A micro servo's last gear turns the user's horn. Datum: its axis and the underside of its wheel; the driving gear lies toward +x.

- Driven at 6.0 centres by a glass-filled nylon pinion: 7 teeth, module 0.4, 25°, shift +0.15, teeth up to 3.81. Ratio 23:7.
- Sits on a 1.0 steel shaft ending at 3.4, with a flat 0.3 from the axis over the last 1.8. The flat only turns a sensor.
- Another gear turns freely 0.07 below.
- The pinion's own wheel, 9.8 across, turns 0.25 below the datum face and reaches under this gear.
- Runs in a 3.99 bore from 3.93 to 6.17; the cover's thrust face is at 3.93.
- Horn: 24 teeth, 3.9 across, from 6.17 to 8.67, with a 1.7 thread-forming screw.
- Stop ribs have faces at ±63° from +x, in a track of radius 2.75 to 4.6 that is 1.34 deep. They must stop the gear at ±95°.
- 0.118 N·m at stall; 20 N push from above.
- 300,000 a year.

One acetal moulding combines wheel, stop, bearing journal and spline, so no joint has to carry the 0.118 N·m. Acetal also runs well in a plain bore and against plain nylon. The pinion's glass fibres can scour it, though, so the teeth need grease, and their wear has still to be tested.

The 23 teeth have a 3.8 mm face. I estimate 40 MPa at their roots at stall. With the notch that comes close to acetal's strength, so stall can't be a lasting load. In the spline, torsion round the screw hole is only 118 / 8.9 = 13 MPa.

A lug 44° wide, centred on -x, meets the ribs after 95° each way: 180 - 63 - 22 = 95. The 3.95 mm journal has 0.04 mm of play. A 5.4 mm collar takes the thrust and keeps the teeth off the cover.

The pocket is 0.01 mm tight and has a small rib on its flat, which takes up slack to the sensor. Its floor rests on the shaft's end, which carries the push and leaves the gear below free. Coring from below leaves a 1.1 mm web and avoids sinks.

CAD program (CadQuery, mm):

```python
"""Output gear."""

import math
import cadquery as cq

Z_TOWER = 22.7
Z_SPLINE = 25.3
BEAD_H = 0.1
STAGE_4 = (0.4, 7, 23, 0.15, (0.95, 0.85), (0.85, 0.75))
PRESSURE_ANGLE, BACKLASH = 25, 0.1  # each gear gives half the backlash, in modules
Z_DECK = 12.0
PAD_H = 0.26
FLOAT = 0.06
WHEEL_GAP = 0.38
OUT_GAP = 0.25
THRUST_H = 0.06
A_FACE, B_FACE, C_FACE, OUT_FACE = 0.6, 0.8, 1.9, 3.8
Z_A = Z_DECK + PAD_H + FLOAT
Z_B = Z_A + A_FACE + WHEEL_GAP
Z_C = Z_B + B_FACE + WHEEL_GAP
Z_OUT = Z_C + C_FACE + OUT_GAP
GAP = 0.1  # between faces that mustn't touch when the case is shut
OUT_GATE_RING_R = 3.4
DIMPLE_D = 1.1
DIMPLE_DEPTH = 0.2
PIN_CHAMFER = 0.1
AXLE_D = 1.0
AXLE_FLAT = 0.3
AXLE_PILOT_L = 1.6
AXLE_KEY_L = 1.8
SPLINE_TEETH, SPLINE_D, SPLINE_ROOT_D, SPLINE_CHAMFER = 24, 3.9, 3.6, 0.25
JOURNAL_D = 3.95
HORN_HOLE_D, HORN_HOLE_DEPTH = 1.4, 4.4  # for a 1.7 mm thread-forming horn screw
THRUST_D, OUT_HUB_D, OUT_RIM_D, OUT_WEB = 5.4, 3.4, 6.2, 1.1
KEY_GRIP, KEY_RIB_H, KEY_RIB_R = 0.01, 0.05, 0.15
LUG_IN_R, LUG_OUT_R, LUG_ANGLE, LUG_H = 3.0, 4.0, 44, 1.3
INNER_R = 0.22
LEAD_IN = 0.3


def polar(radius, degrees):
    return radius * math.cos(math.radians(degrees)), radius * math.sin(math.radians(degrees))


def sector(inner_r, outer_r, start, end, z):
    middle = (start + end) / 2
    return (
        cq.Workplane(origin=(0, 0, z))
        .moveTo(*polar(inner_r, start))
        .lineTo(*polar(outer_r, start))
        .threePointArc(polar(outer_r, middle), polar(outer_r, end))
        .lineTo(*polar(inner_r, end))
        .threePointArc(polar(inner_r, middle), polar(inner_r, start))
        .close()
    )


def spur(module, teeth, shift, addendum, depth):
    """Involute teeth with full round roots that run smoothly into the flanks; one tooth points along +x."""
    alpha, pitch = math.radians(PRESSURE_ANGLE), 360 / teeth
    pitch_r = module * teeth / 2
    base_r, tip_r = pitch_r * math.cos(alpha), pitch_r + module * (shift + addendum)
    foot_r = max(base_r, pitch_r + module * (shift - depth))
    thickness = module * (math.pi / 2 + 2 * shift * math.tan(alpha) - BACKLASH / 2)

    def half_angle(radius):
        beta = math.acos(base_r / radius)
        return math.degrees(thickness / 2 / pitch_r + math.tan(alpha) - alpha - math.tan(beta) + beta)

    half_gap = math.radians(pitch / 2 - half_angle(foot_r))
    lean = half_gap + math.acos(base_r / foot_r)
    root_r = foot_r * (math.cos(half_gap) - math.sin(half_gap) * (1 - math.sin(lean)) / math.cos(lean))
    flank = [(r, half_angle(r)) for r in (foot_r, (foot_r + tip_r) / 2, tip_r)]
    outline = cq.Workplane().moveTo(*polar(foot_r, -flank[0][1]))
    for at in (n * pitch for n in range(teeth)):
        rise, fall = ([polar(r, at + side * half) for r, half in flank] for side in (-1, 1))
        outline = (
            outline.threePointArc(rise[1], rise[2])
            .threePointArc(polar(tip_r, at), fall[2])
            .threePointArc(fall[1], fall[0])
            .threePointArc(polar(root_r, at + pitch / 2), polar(foot_r, at + pitch - flank[0][1]))
        )
    return outline.close()


def wheel(stage):
    module, _, teeth, shift, _, heights = stage
    return spur(module, teeth, -shift, *heights)


def keyhole(diameter, flat):
    """The hole for a flatted shaft; a rib on the flat takes the slack out."""
    return (
        cq.Sketch()
        .circle(diameter / 2)
        .push([(flat + diameter / 2, 0)])
        .rect(diameter, diameter, mode="s")
        .reset()
        .push([(flat - KEY_RIB_H + KEY_RIB_R, 0)])
        .circle(KEY_RIB_R, mode="s")
        .reset()
    )


def gate_dimples(radius):
    """Three dimples in a wheel's underside, which keep the gates' pips off the next wheel."""
    dimple = cq.Solid.makeCone(DIMPLE_D / 2, DIMPLE_D / 2 - DIMPLE_DEPTH / 2, DIMPLE_DEPTH)
    return cq.Workplane().polarArray(radius, 0, 360, 3).eachpoint(lambda loc: dimple.moved(loc))


journal_top, top = Z_TOWER + BEAD_H - Z_OUT, Z_SPLINE - Z_OUT
pitch, mean_r = 360 / SPLINE_TEETH, (SPLINE_D + SPLINE_ROOT_D) / 4
spline = cq.Workplane(origin=(0, 0, journal_top)).moveTo(*polar(mean_r, -pitch / 4))
for at in (n * pitch for n in range(SPLINE_TEETH)):
    for diameter, middle in ((SPLINE_D, at), (SPLINE_ROOT_D, at + pitch / 2)):
        spline = spline.threePointArc(polar(diameter / 2, middle), polar(mean_r, middle + pitch / 4))
spline = spline.close().extrude(top - journal_top)
spline_end_r = SPLINE_D / 2 - SPLINE_CHAMFER
spline = spline.intersect(
    cq.Workplane(obj=cq.Solid.makeCone(spline_end_r + OUT_FACE, spline_end_r, OUT_FACE, cq.Vector(0, 0, top - OUT_FACE)))
)
pocket_d = AXLE_D - KEY_GRIP

# Wheel, thrust collar, stop lug and journal
gear = (
    wheel(STAGE_4)
    .extrude(OUT_FACE)
    .union(sector(LUG_IN_R, LUG_OUT_R, 180 - LUG_ANGLE / 2, 180 + LUG_ANGLE / 2, OUT_FACE).extrude(LUG_H))
    .union(cq.Workplane().circle(THRUST_D / 2).extrude(OUT_FACE + THRUST_H))
    .union(cq.Workplane().circle(JOURNAL_D / 2).extrude(journal_top))
    .union(spline)
    .faces(">Z")
    .workplane(origin=(0, 0, 0))
    .cskHole(HORN_HOLE_D, HORN_HOLE_D + LEAD_IN, 90, HORN_HOLE_DEPTH)
)

# Coring between hub and rim
coring = (
    cq.Workplane()
    .circle(OUT_RIM_D / 2)
    .circle(OUT_HUB_D / 2)
    .extrude(OUT_FACE - OUT_WEB)
    .faces(">Z")
    .edges()
    .fillet(2 * INNER_R)
)
gear = gear.cut(coring).cut(gate_dimples(OUT_GATE_RING_R))

# The keyed pocket; its floor is pressed home on the sensor shaft's end, and so leaves the gear below its float
gear = (
    gear.cut(cq.Workplane().placeSketch(keyhole(pocket_d, AXLE_FLAT)).extrude(AXLE_PILOT_L + AXLE_KEY_L))
    .cut(cq.Workplane().circle(pocket_d / 2).extrude(AXLE_PILOT_L + GAP))
    .cut(cq.Workplane(obj=cq.Solid.makeCone(pocket_d / 2 + PIN_CHAMFER, pocket_d / 2, PIN_CHAMFER)))
)

result = gear
```
